A pipette's volume is set by a stainless M7 × 0.8 screw that climbs in a fixed nut. This is the nut. Heights count from a downward-facing step in the plastic frame.

- **Frame:** a reamed 10 mm hole runs from 0 to 12 mm. Below the step the bore is 12.2 mm. The nut goes in from below.
- **Counter ring:** above the hole, a ring with a 9.2 mm bore turns on the nut. A 9 × 1 mm O-ring, in the ring's 10.7 mm seat, drags on it too.
- **Screw:** its 8.4 mm shoulder must stop on the nut at 16.7 mm.
- **Plunger:** a 6 mm disc under the screw rises to 9.0 mm and mustn't touch the thread.

If someone forces the dial at its upper stop with 0.3 N m, the screw drives the nut down: 300 N mm / (3.24 mm × 0.27) = 340 N. It is steamed at 121 °C. Quantity: 5,000 a year.

Brass runs well against a stainless screw, where stainless on stainless could gall. It also turns quickly, with nose, seat and thread cut in one holding, so that they are concentric.

The hard case is 340 N downward, which pushes the nut back out the way it came. Only the press fit resists it. The knurled seat is 10.08 mm across in the 10 mm hole and uses its full 12 mm: 340 / (π × 10 × 12) = 0.9 MPa of shear. A 12 mm flange stops on the step and sets the height.

The 9 mm nose is the ring's bearing, with up to 0.1 mm of play a side. It squeezes the O-ring to 0.85 mm, and its tapered end leads that ring on. Its top face is the screw's lower stop.

From below, a 7.5 mm mouth reaches 9.2 mm above the step, 0.2 mm beyond the plunger's disc. That leaves 7.5 mm of thread, or nine turns.

CAD program (OpenSCAD, mm):

```openscad
// Fixed nut.

$fn = 96;

KNURL_TIGHT = 0.08;
THREAD_D = 7;
DRAG_D = 9;
// the seat bears the screw's thrust at the top stop; the units ring turns on the nose
NUT_D = 10;
NUT_L = 12;
NUT_FLANGE_D = 12;
NUT_FLANGE_T = 1;
NUT_NOSE_L = 4.7;
// the plunger stop rises into the mouth, and never reaches the thread
NUT_MOUTH_D = 7.5;
NUT_MOUTH_L = 10.2;

r = (NUT_D + KNURL_TIGHT) / 2;
nose = DRAG_D / 2;
top = NUT_L + NUT_NOSE_L;
mouth = NUT_MOUTH_L - NUT_FLANGE_T;

// A solid about Z from its half section (radius, height).
module revolved(points) {
    rotate_extrude()
        polygon(points);
}

revolved([
    [NUT_MOUTH_D / 2, -NUT_FLANGE_T],
    [NUT_FLANGE_D / 2, -NUT_FLANGE_T],
    [NUT_FLANGE_D / 2, 0],
    [r, 0],
    [r, NUT_L - 0.4],
    [r - 0.15, NUT_L],
    [nose, NUT_L],
    [nose, top - 0.6],
    [nose - 0.3, top],
    [THREAD_D / 2, top],
    [THREAD_D / 2, mouth],
    [NUT_MOUTH_D / 2, mouth]
]);
```
